We need 400 a year of a piece that joins a robotic hand to its display stand and leaves room for the hand's plug. Datum is the centre of the hand's flat lower face, z up. That face has a 26 mm recess 2.2 mm deep, four M4 threads on a 40 mm circle on the diagonals, and a hole for a 3 mm dowel at y 17 mm. The stand's floor lies 27 mm below, with a pocket 36.6 mm square and 5 mm deep; above it, walls at ±y open out to 44 mm apart at z −2.8. The M4 screws come up through the floor. An M8 plug, 9.6 mm across, hangs at the centre down to z −17.8 and turns off toward −x; it is fitted from below after this part. A 12 N push on a fingertip 234 mm above is the worst load.

The push makes 12 × 0.234 = 2.8 N m at the face, so I want metal from the hand's face right down to the stand's floor, with the screws running inside it. It is machined from 6061-T6.

A 50 mm flange, 2.5 mm thick, bears on the hand. A 25.9 mm spigot, 2 mm high, centres it without touching the recess's floor, and the dowel sits 4 mm deep in a reamed hole. Below the flange the body tapers from 43 mm to a 36 mm square foot, which has 0.3 mm of play on each side in the pocket.

The plug decides the inside. A 22 mm bore and a 21 mm wide channel, open at both x ends and at the bottom, let it come up from below with its elbow already pointing sideways. What remains is two legs at ±y, each with two 4.5 mm screw holes along its full length, so the screws press the legs straight onto the floor.

The part in FreeCAD (millimetres):

```python
"""Mount. Square in the stand and round at the hand, which it centres by a spigot; the supply plug lies between its legs."""

from math import cos, radians, sin, tan
import FreeCAD as App
import Part
from FreeCAD import Vector

GAP = 0.1
BASE_HOLE = 4.5
STAND_H = 27
SILL_H = 5
MOUNT_FOOT, MOUNT_TOP, MOUNT_WINDOW = 36, 43, 21
MOUNT_D, MOUNT_BORE, MOUNT_CIRCLE, MOUNT_DOWEL, DOWEL = 50, 22, 40, (0, 17), (3, 8)  # diameters of flange, bore and screw circle; the dowel's x and y; its diameter and length
SPIGOT_D, SPIGOT_H, MOUNT_RIM = 26, 2, 2.5
Z = Vector(0, 0, 1)


def plug(d, z0, z1, edge):
    """A cylinder with both rims chamfered."""
    shape = Part.makeCylinder(d / 2, z1 - z0, Vector(0, 0, z0))
    return shape.makeChamfer(edge, [e for e in shape.Edges if isinstance(e.Curve, Part.Circle)])


def dowel_hole(x, y, d, depth, sink):
    """A reamed blind hole down from z = 0, with a 90 degree lead-in of diameter sink."""
    r, over = d / 2, 0.1
    drilled = depth + 0.6
    point = (d - 0.1) / 2 * tan(radians(20))
    return [
        Part.makeCylinder(r, drilled + over, Vector(x, y, -drilled)),
        Part.makeCone(r, sink / 2 + over, sink / 2 - r + over, Vector(x, y, r - sink / 2)),
        Part.makeCone(0, r, point, Vector(x, y, -drilled - point)),
    ]


MOUNT_SPOTS = [(MOUNT_CIRCLE / 2 * cos(radians(a)), MOUNT_CIRCLE / 2 * sin(radians(a))) for a in range(45, 360, 90)]

foot, top, sill = MOUNT_FOOT / 2, MOUNT_TOP / 2, SILL_H - STAND_H
half = [(foot, -STAND_H), (foot, sill), (top, -MOUNT_RIM), (30, -MOUNT_RIM), (30, 0)]
corners = [Vector(-30, u, v) for u, v in half + [(-u, v) for u, v in half[::-1]]]
taper = Part.Face(Part.makePolygon(corners + corners[:1])).extrude(Vector(60, 0, 0))
# the two inner corners under the rim
inner = [
    e for e in taper.Edges
    if e.Length > 59
    and abs(e.CenterOfMass.z + MOUNT_RIM) < 0.01
    and abs(abs(e.CenterOfMass.y) - top) < 0.01
]
taper = taper.makeFillet(1, inner)

mount = plug(MOUNT_D, -STAND_H, 0, 0.3)
mount = mount.common(taper)
mount = mount.common(taper.rotated(Vector(0, 0, 0), Z, 90))
mount = mount.fuse(plug(SPIGOT_D - GAP, -1, SPIGOT_H, 0.3)).removeSplitter()
mount = mount.cut(Part.makeCylinder(MOUNT_BORE / 2, STAND_H + SPIGOT_H + 2, Vector(0, 0, -STAND_H - 1)))
mount = mount.cut(Part.makeBox(60, MOUNT_WINDOW, STAND_H - MOUNT_RIM + 1, Vector(-30, -MOUNT_WINDOW / 2, -STAND_H - 1)))

holes = [Part.makeCylinder(BASE_HOLE / 2, STAND_H + 2, Vector(x, y, -STAND_H - 1)) for x, y in MOUNT_SPOTS]
holes += dowel_hole(*MOUNT_DOWEL, DOWEL[0], DOWEL[1] / 2, DOWEL[0] + 0.6)
for hole in holes:
    mount = mount.cut(hole)

result = mount.removeSplitter()
Part.show(result)
```
